In a gimbal's yaw motor, this is the fixed part that holds the magnet ring and the shaft. Heights run along the axis from the face that the shaft's shim rests on.

- Carrier plate: its face is at -3 mm, it is 1.2 thick and has a 14 mm hole. Four M2 screws come through it on a 22 mm circle, at 45° to x and y, and enter this part by up to 2.8; each pulls up to 62 N.
- Shaft: press seat 8.53 mm in diameter, from -1.8 to 0; below it a head 11 mm across and 0.7 thick.
- Magnet ring: 32.05 mm outside, from 1.3 to 7.8, pressed in. The coils inside it reach down to 0.7.
- The turning housing, 38 mm in diameter, starts at 8.5. A stop tooth inside it, centred on +y at mid-travel, spans 26° between radii 15.5 and 18, from 8.5 to 12.9, with 0.8 mm fillets at its outer root.
- Travel is ±150°, with a hard stop just beyond that takes 2 N·m.
- Room: 40 mm diameter.
- 400 a year.

Magnet ring and shaft must run true to each other, because the air gap depends on it. So I turn the 32 mm rotor seat and the 8.5 mm shaft hole in one chucking, from 6061-T6 bar. The seat presses on the ring by 0.05 mm and the hole on the shaft by 0.03.

The outside is 38 mm, flush with the housing, which leaves a 3 mm wall. The rim ends at 8 mm, for a running gap of 0.5. The floor is 3 mm thick, so the M2 screws get 2.8 mm of thread. An 11.5 mm bore below hides the shaft's head, and a 13.8 mm pilot centres the cup in the carrier.

For the stop, a ring is left on the rim and milled away except for a lug of 26°. With the tooth's 26° that leaves 308° of travel, or ±154°. The lug stands 2.5 mm high and overlaps the tooth by 2. At 17 mm radius, 2 N·m is 118 N on about 0.9 × 2 mm of flank: 65 MPa.

CAD program (build123d, mm):

```python
"""Yaw cup."""

import math
from dataclasses import dataclass
from build123d import *

@dataclass(frozen=True)
class Thread:
    d: float
    pitch: float
    core: float
    clear: float


@dataclass(frozen=True)
class Motor:
    """An outer-rotor joint. Heights run along its axis from the floor of the rotor cup."""
    stator_d: float
    stack: float
    tooth_w: float
    post_d: float
    rotor_d: float
    shaft_d: float
    bore_d: float
    bearing_d: float
    bearing_w: float
    flange_d: float
    flange_t: float
    race_d: float
    bearing_top: float
    web: float
    nut_d: float
    nut_h: float


M2 = Thread(2, 0.4, 1.6, 2.2)
EDGE = 0.3
GAP = 0.5
YAW_Z = 17.5  # floor of the yaw rotor cup
LARGE = Motor(stator_d=28, stack=6, tooth_w=2.2, post_d=18, rotor_d=32, shaft_d=8, bore_d=6.2, bearing_d=16, bearing_w=5,
              flange_d=18, flange_t=1.1, race_d=10.6, bearing_top=15.5, web=1.8, nut_d=10, nut_h=2.5)
ROTOR_Z = 1.3
SEAT_STEP = 0.5
HEAD_STEP = 3
SHOULDER = 2
CUP_RIM = 8
DRUM_D = 38
BOX_TOP = 13.3
CARRIER_T = 1.2
CARRIER_TOP = BOX_TOP + CARRIER_T
PILOT_D = 13.8
PILOT_H = 1.1
CUP_SCREW_R = 11
YAW_LUG_D, YAW_LUG_H, YAW_LUG_SPAN, YAW_LUG_R = 35.2, 2.5, 26, 0.4  # the stop lug on the cup's rim
UP = (Align.CENTER, Align.CENTER, Align.MIN)
DOWN = (Align.CENTER, Align.CENTER, Align.MAX)


def polar(radius, angles):
    return [(radius * math.cos(math.radians(a)), radius * math.sin(math.radians(a))) for a in angles]


def at(points, z):
    return [Pos(x, y, z) for x, y in points]


CUP_SCREWS = polar(CUP_SCREW_R, range(45, 360, 90))


def level(z):
    return Plane.XY.offset(z)


def rim(piece, d, z):
    """The circular edges of that diameter at that height."""
    circles = piece.edges().filter_by(GeomType.CIRCLE)
    return [e for e in circles if abs(2 * e.radius - d) < 0.005 and abs(e.arc_center.Z - z) < 0.005]


def on_circle(sketch, radius):
    """The corners of a sketch that lie at that radius from its origin."""
    found = []
    for vertex in sketch.vertices():
        point = Vector(vertex)
        ways = [e % end for e in sketch.edges() for end in (0, 1) if (e @ end - point).length < 0.001]
        if abs(point.length - radius) < 0.001 and ways[0].cross(ways[-1]).length > 0.01:
            found.append(vertex)
    return found


def disc(d, z0, z1, mode=Mode.ADD):
    with Locations((0, 0, z0)):
        Cylinder(d / 2, z1 - z0, align=UP, mode=mode)


def drilled(places, d, depth):
    with Locations(*places):
        Cylinder(d / 2, depth, align=DOWN, mode=Mode.SUBTRACT)


def wedge(middle, span):
    """What lies within that angle of the axis, out past a drum's rim."""
    with BuildSketch() as sketch:
        Polygon((0, 0), *polar(DRUM_D, [middle - span / 2, middle + span / 2]), align=None)
    return sketch.sketch


def rotor_seat(piece, motor, floor_z, rim_z):
    """The cup for a magnet ring, and the hole that its shaft is pressed into."""
    disc(motor.rotor_d, floor_z + ROTOR_Z, rim_z, Mode.SUBTRACT)
    disc(motor.rotor_d - SHOULDER, floor_z, rim_z, Mode.SUBTRACT)
    disc(motor.shaft_d + SEAT_STEP, floor_z - motor.web, floor_z, Mode.SUBTRACT)
    chamfer(rim(piece, motor.rotor_d, rim_z) + rim(piece, motor.shaft_d + SEAT_STEP, floor_z - motor.web), EDGE)


HEAD_BORE_D = LARGE.shaft_d + HEAD_STEP + GAP

base = CARRIER_TOP - YAW_Z
with BuildPart() as cup:
    disc(DRUM_D, base, CUP_RIM)
    disc(PILOT_D, base - PILOT_H, base)
    chamfer(rim(cup, DRUM_D, base) + rim(cup, DRUM_D, CUP_RIM) + rim(cup, PILOT_D, base - PILOT_H), EDGE)
    disc(HEAD_BORE_D, base - PILOT_H, -LARGE.web, Mode.SUBTRACT)
    rotor_seat(cup, LARGE, 0, CUP_RIM)
    with BuildSketch(level(CUP_RIM)) as lug:
        Circle(YAW_LUG_D / 2)
        Circle(LARGE.rotor_d / 2 + EDGE, mode=Mode.SUBTRACT)
        add(wedge(270, YAW_LUG_SPAN), mode=Mode.INTERSECT)
        fillet(on_circle(lug, YAW_LUG_D / 2), YAW_LUG_R)
    extrude(amount=YAW_LUG_H, dir=(0, 0, 1))
    drilled(at(CUP_SCREWS, 0), M2.d, -base)

result = cup.part
```
